A carriage slides up and down inside a stand and turns a drum below it. This arm keeps the carriage from turning. Origin on the drum's axis, +y toward a post; z = 0 is the carriage plate's top face.

- The steel carriage plate ends 435 mm from the axis. The arm may lie on it from y = 200 outward.
- Two M16 socket screws at (±71, 404), with 24 mm heads, must stay reachable with the arm in place.
- A guide fork bolts up against the arm's underside with four M16 bolts at (±70, 1,208) and (±70, 1,256).
- The post's rail begins at y = 1,292; leave at least 10 mm to it.
- Side load at y = 1,310: 4.6 kN, 6.9 kN at peak, both ways.
- Steelwork comes down to z = 40 at the top of the travel.
- The drum's rim turns under the arm, 890 to 910 mm from the axis, with its top at z = -5.
- Width: 180 mm either side of centre.
- One a year.

The load acts sideways, so a flat plate works on its strong edge and stays clear of the steelwork above. I laser cut it from 20 mm S355 and weld it to the carriage plate.

Bending peaks at the carriage's edge: 6.9 kN × 875 mm = 6.0 kN m. The arm is 260 mm wide there, so its modulus is 20 × 260² / 6 = 225,000 mm³ and the stress 27 MPa. From y = 440 it tapers to 200 mm, as the moment falls, and that width still surrounds the fork's bolts.

Two 34 mm holes leave 5 mm all round the screw heads. The four fork holes are threaded M16 in the plate itself, so the bolts go in from below and no nuts are needed. They are tapped after welding.

The arm ends at y = 1,280, 12 mm short of the rail, so that only the fork touches it. All the cut edges are broken by 0.5 mm.

The model, in build123d:

```python
"""Torque arm."""

import math
from build123d import *

RING_R = 1700  # from the axis to a corner of the six-sided stand
SIDE = RING_R * math.cos(math.radians(30))
POST = 140
POST_IN = SIDE - POST
EDGE_BREAK = 0.5  # at 45 degrees, on the cut edges of plates and sheets that a hand meets
RAIL_D = 40
SHIELD_X = POST_IN - RAIL_D
SLEW_IN_PCD = 820
SLEW_BOLTS = 18
ARM, ARM_T, ARM_KEY_HOLE = ((130, 200), (130, 440), (100, 1130), (100, SHIELD_X - 12)), 20, 34
FORK_BOLTS = ((-70, 1208), (70, 1208), (-70, 1256), (70, 1256))
HIGH = (Align.CENTER, Align.CENTER, Align.MAX)


def polar(radius, angle):
    return radius * math.cos(math.radians(angle)), radius * math.sin(math.radians(angle))


def circle_of(pcd, count, start=0, centre=(0, 0)):
    return [tuple(c + v for c, v in zip(centre, polar(pcd / 2, start + 360 * k / count))) for k in range(count)]


def upper(z):
    """A face that looks up, at height z."""
    return Pos(0, 0, z)


def on(face, points):
    """Places on a face: given as a height (looking up) or as a location."""
    face = upper(face) if isinstance(face, (int, float)) else face
    return [face * Pos(x, y) for x, y in points]


def drill(places, d, depth, point=False):
    with Locations(*places):
        Cylinder(d / 2, depth, align=HIGH, mode=Mode.SUBTRACT)
        if point:
            with Locations((0, 0, -depth)):
                Cone(0, d / 2, 0.3 * d, align=HIGH, mode=Mode.SUBTRACT)


SLEW_IN_HOLES = circle_of(SLEW_IN_PCD, SLEW_BOLTS)
ARM_KEY_HOLES = [(x, y) for x, y in SLEW_IN_HOLES if y > 0 and abs(x) < ARM[0][0]]

with BuildPart() as arm:
    with BuildSketch() as outline:
        Polygon(*ARM, *[(-x, y) for x, y in ARM[::-1]], align=None)
        fillet(outline.vertices().filter_by(lambda v: not ARM[0][1] + 1 < v.Y < ARM[-1][1] - 1), 15)
    extrude(amount=ARM_T)
    drill(on(ARM_T, ARM_KEY_HOLES), ARM_KEY_HOLE, ARM_T)  # round the heads of the two M16 socket screws
    chamfer(arm.faces().filter_by(Plane.XY).edges(), EDGE_BREAK)
    drill(on(ARM_T, FORK_BOLTS), 16, ARM_T)

result = arm.part
```
